When a 690 V, 630 A switch opens, the arc should burn on this small part and spare the copper contact behind it. It sits on the end face of a copper tongue, 22 x 8 mm, which widens to 23 mm over the next 1.5 mm; two blades, whose inner faces rest about 22 mm apart, arrive from the front, slide over it under roughly 70 N each and come to rest on the tongue's flanks, where they must touch copper only. It has to survive 10,000 operations, including closing onto a 50 kA peak, and 80,000 are needed a year.

The part must be the first and last metal that the blades touch, yet carry no current once they are closed. Tungsten-copper resists the arc far better than copper does. It is pressed from powder and sintered, since tungsten can't be cast with copper in any ordinary way, and that favours one simple section. Hard solder joins it to the tongue, because a soft one could melt under the arc. Silver plating follows.

At its base the tip is 22.6 mm wide. That is more than the blades' 22 mm spacing, so they do touch it, but 0.2 mm per side less than the 23 mm tongue, so the copper lifts the blades off it before they come to rest. This width continues for 1.5 mm. The tip then narrows to 19.6 mm at its full height of 4 mm, which leaves about 1 mm on each side for blades that arrive off centre. Its 8 mm depth matches the tongue.

CAD program (build123d, mm):

```python
"""Arcing tip. The first and last metal that the blades touch. It is narrower than the tongue, so closed blades press on copper only."""

from contextlib import contextmanager
from build123d import *

DRAFT = 0.6
PAD_T = 8
TIP_W, TIP_H, TIP_LAND, TIP_LEAD = 22.6, 4, 1.5, 1.5


@contextmanager
def layer(start, end, mode=Mode.ADD, draft=DRAFT, plane=Plane.XY):
    """Sketch at start and extrude to end, narrowing by the draft."""
    with BuildSketch(plane.offset(start), mode=Mode.PRIVATE) as sketch:
        yield sketch
    way = plane.z_dir * (end - start)
    solids = [Solid.extrude(face, way) for face in sketch.sketch.faces()]
    if draft:
        neutral = Plane(plane.offset(start).origin, z_dir=way)
        solids = [s.draft(s.faces().filter_by(plane, reverse=True), neutral, draft) for s in solids]
    add(solids, mode=mode)


def straight(start, end, mode=Mode.ADD, plane=Plane.XY):
    return layer(start, end, mode, 0, plane)


def outline(corners, mode=Mode.ADD):
    """A polygon of (x, y) or (x, y, corner radius)."""
    face = Face(Wire.make_polygon([c[:2] for c in corners]))
    for x, y, r in (c for c in corners if len(c) == 3 and c[2]):
        face = face.fillet_2d(r, [face.vertices().sort_by_distance((x, y, 0))[0]])
    add(face if face.normal_at().Z > 0 else -face, mode=mode)


def about_y(half):
    return half + [(-c[0], *c[1:]) for c in reversed(half)]


with BuildPart() as tip:
    with straight(-PAD_T / 2, PAD_T / 2, plane=Plane.XZ):
        outline(about_y([(TIP_W / 2, 0), (TIP_W / 2, TIP_LAND), (TIP_W / 2 - TIP_LEAD, TIP_H)]))

result = tip.part
```
